Two joints of a robot arm share this first reduction wheel, which makes 800 a year. In one it meshes with a 22-tooth pinion at 40 mm centres, in the other with a 29-tooth pinion at 42.8 mm; both pinions have module 0.8, 20° teeth and hardened flanks. The wheel sits on a 10.025 mm shaft against a 13 mm collar, with a 3 × 3 × 6 mm key sunk 1.8 mm into the shaft. Seen from the collar's face, the pinions' teeth reach from 0.5 mm behind it to 7.5 mm in front, and a wall stands 9 mm in front. Another pinion, 20 mm in diameter, turns 44 mm from the shaft. Peak torque is 2.5 N·m at up to about 1,100 rpm, in grease. The mesh needs about 0.05 mm of backlash, of which the pinions bring 0.03.

Both centre distances lead to the same count: 2 × 40 / 0.8 − 22 = 78 teeth, and 2 × 42.8 / 0.8 − 29 = 78. The tip diameter is 64 mm, which clears the neighbouring pinion by 44 − 32 − 10 = 2 mm.

The face is 7 mm wide, so the pinions overlap it by 0.5 mm on each side and wear no step into it. The tooth force is 2.5 / 0.0312 = 80 N. That is little for such a face; the steel is chosen for its hard flanks, which last against hardened pinions.

The wheel is a plain disc, turned and hobbed, then case-hardened and ground in the bore and on the flanks. The bore is 10 mm, for a 0.025 mm press fit. A broached keyway backs up the press fit and clears the key's top by 0.2 mm. The teeth are thinned by 0.016 mm, the wheel's share of the backlash.

The model, in build123d:

```python
"""Arm first wheel. z = 0 is the wall; the collar's face lies at z = 9, and the wheel reaches from there down to z = 2."""

import math
from functools import cache
from build123d import *

ROOT = -0.5  # fillet in the inside corners of hardened pieces
PRESS = 0.025
K5 = 0.006
BACKLASH = 0.02
KEY_BIG = (3, 6, 1.8)


def polar(r, angle, centre=(0, 0)):
    return centre[0] + r * math.cos(math.radians(angle)), centre[1] + r * math.sin(math.radians(angle))


ARM_BEARING = (8, 19, 6)
WRIST_BEARING = (5, 13, 4)
SHOULDER_STAGES = ((0.8, 22, 78), (0.8, 20, 90), (1, 18, 108))
ARM_SEAT = 10
ARM_WHEELS = ((2, 9), (13.6, 19.6))
ARM_ROOF = 20.5


def tip(module, teeth):
    return module * (teeth + 2) / 2


def chamfered(rows):
    """The corners of a turned profile. A row is (r, z), or (r, z, chamfer); a negative chamfer is a fillet."""
    points = []
    for last, row, following in zip(rows[-1:] + rows[:-1], rows, rows[1:] + rows[:1]):
        if len(row) == 2:
            points.append(tuple(row))
            continue
        for other in (last, following):
            share = abs(row[2]) / math.dist(row[:2], other[:2])
            points.append((row[0] + (other[0] - row[0]) * share, row[1] + (other[1] - row[1]) * share))
    return points


def profile(rows):
    fillets = [row for row in rows if row[2:] == (ROOT,)]
    face = Face(Wire.make_polygon([(r, 0, z) for r, z in chamfered([row[:2] if row in fillets else row for row in rows])]))
    return face.fillet_2d(-ROOT, [face.vertices().sort_by_distance((r, 0, z))[0] for r, z, _ in fillets]) if fillets else face


def outline(rows):
    """A flat outline. A row is (x, y), or (x, y, radius)."""
    face = Face(Wire.make_polygon([row[:2] for row in rows]))
    for row in rows:
        if len(row) == 3:
            face = face.fillet_2d(row[2], [face.vertices().sort_by_distance(row[:2])[0]])
    return face if face.normal_at().Z > 0 else -face


def patch(x0, x1, y0, y1, radius=0):
    return outline([(x, y, radius) if radius else (x, y) for x, y in ((x0, y0), (x1, y0), (x1, y1), (x0, y1))])


def raise_(sketch, z0, z1, mode=Mode.ADD):
    """Extrudes a plan between two heights."""
    extrude(sketch.moved(Pos(0, 0, z0)), amount=z1 - z0, dir=(0, 0, 1), mode=mode)


def sink(sketch, z0, z1):
    raise_(sketch, z0, z1, Mode.SUBTRACT)


def key_top(d, key):
    """How far a hub's keyway reaches from the axis."""
    return d / 2 + key[0] - key[2] + 0.2


def keyway(d, key, z0, z1):
    sink(patch(0, key_top(d, key), -key[0] / 2, key[0] / 2), z0, z1)


def teeth(module, count, z0, z1, play=BACKLASH):
    """Cuts 20 degree involute teeth into a blank; one tooth points along +x."""
    pitch_r, angle = module * count / 2, math.radians(20)
    base, root, top = pitch_r * math.cos(angle), pitch_r - 1.25 * module, pitch_r + 1.1 * module

    def flank(r, middle, side):
        roll = math.acos(min(base / r, 1))
        half = (math.pi / 2 - play) * module / (2 * pitch_r) + math.tan(angle) - angle - math.tan(roll) + roll
        return polar(r, middle + side * math.degrees(half))

    foot, edges = max(base, root), []
    for k in range(count):
        middle = 360 * k / count
        for side in (-1, 1):
            edges.append(Edge.make_three_point_arc(*[flank(r, middle, side) for r in (foot, pitch_r, top)]))
            if foot > root:
                edges.append(Edge.make_line(flank(root, middle, side), flank(foot, middle, side)))
        edges.append(Edge.make_line(flank(top, middle, -1), flank(top, middle, 1)))
        edges.append(Edge.make_line(flank(root, middle, 1), flank(root, middle + 360 / count, -1)))
    sink(Face(Wire.make_circle(top + 1), [Wire(edges)]), z0, z1)


def shaft_rows(steps, bearing, roof):
    """A pinion shaft: a journal at each end, and between them steps (radius, end). It is pushed into the link's bearing; the cover's bearing is pressed on."""
    pushed, pressed = bearing[0] / 2, (bearing[0] + K5) / 2
    low, high = (pressed, pushed) if bearing == WRIST_BEARING else (pushed, pressed)
    steps = [(low, 0), *steps, (high, roof + bearing[2])]
    rows, z = [(0, -bearing[2])], -bearing[2]
    for k, (r, end) in enumerate(steps):
        for at, other in ((z, k - 1), (end, k + 1)):
            neighbour = steps[other] if 0 <= other < len(steps) else (0, 0)
            rows.append((r, at, 0.3) if r > neighbour[0] and end - z > 0.5 else (r, at, ROOT) if neighbour == max(steps) and end - z > 0.9 else (r, at))
        z = end
    return rows + [(0, z)]


def pinion_shaft(stage, band, wheel, d, collar, bearing, roof, key, key_shift=0, play=BACKLASH):
    """Sizes of a shaft whose pinion lies over band and whose wheel is pressed on, up to a collar."""
    seat_r, pinion, shoulder = (d + PRESS) / 2, (tip(*stage[:2]), band[1]), bearing[0] / 2 + 1
    if wheel[1] <= band[0]:
        steps = [(seat_r, wheel[1]), (collar / 2, band[0]), pinion, (shoulder, roof)]
    else:
        steps = [(shoulder, band[0]), pinion, (collar / 2, wheel[0])] + ([(seat_r, roof)] if shoulder == d / 2 else [(seat_r, roof - 0.5), (shoulder, roof)])
    return dict(rows=shaft_rows(steps, bearing, roof), stage=stage, band=band, wheel=wheel, d=d, key=key, key_z=sum(wheel) / 2 + key_shift, bearing=bearing, roof=roof, play=play)


def wider(band):
    return band[0] - 0.4, band[1] + 0.4


ARM_FIRST = pinion_shaft(SHOULDER_STAGES[1], wider(ARM_WHEELS[1]), ARM_WHEELS[0], ARM_SEAT, 13, ARM_BEARING, ARM_ROOF, KEY_BIG)


def wheel_sizes(stage, shaft):
    (low, high), r, bore = shaft["wheel"], tip(stage[0], stage[2]), shaft["d"] / 2
    return dict(rows=[(bore, low, 0.4), (r, low, 0.2), (r, high, 0.2), (bore, high, 0.4)], stage=stage, shaft=shaft)


ARM_FIRST_WHEEL = wheel_sizes(SHOULDER_STAGES[0], ARM_FIRST)


def gear_wheel(sizes):
    shaft = sizes["shaft"]
    with BuildPart() as wheel:
        revolve(profile(sizes["rows"]), Axis.Z)
        teeth(*sizes["stage"][::2], *shaft["wheel"])
        keyway(shaft["d"], shaft["key"], *shaft["wheel"])
    return wheel.part


@cache
def make_arm_first_wheel():
    return gear_wheel(ARM_FIRST_WHEEL)


result = make_arm_first_wheel()
```
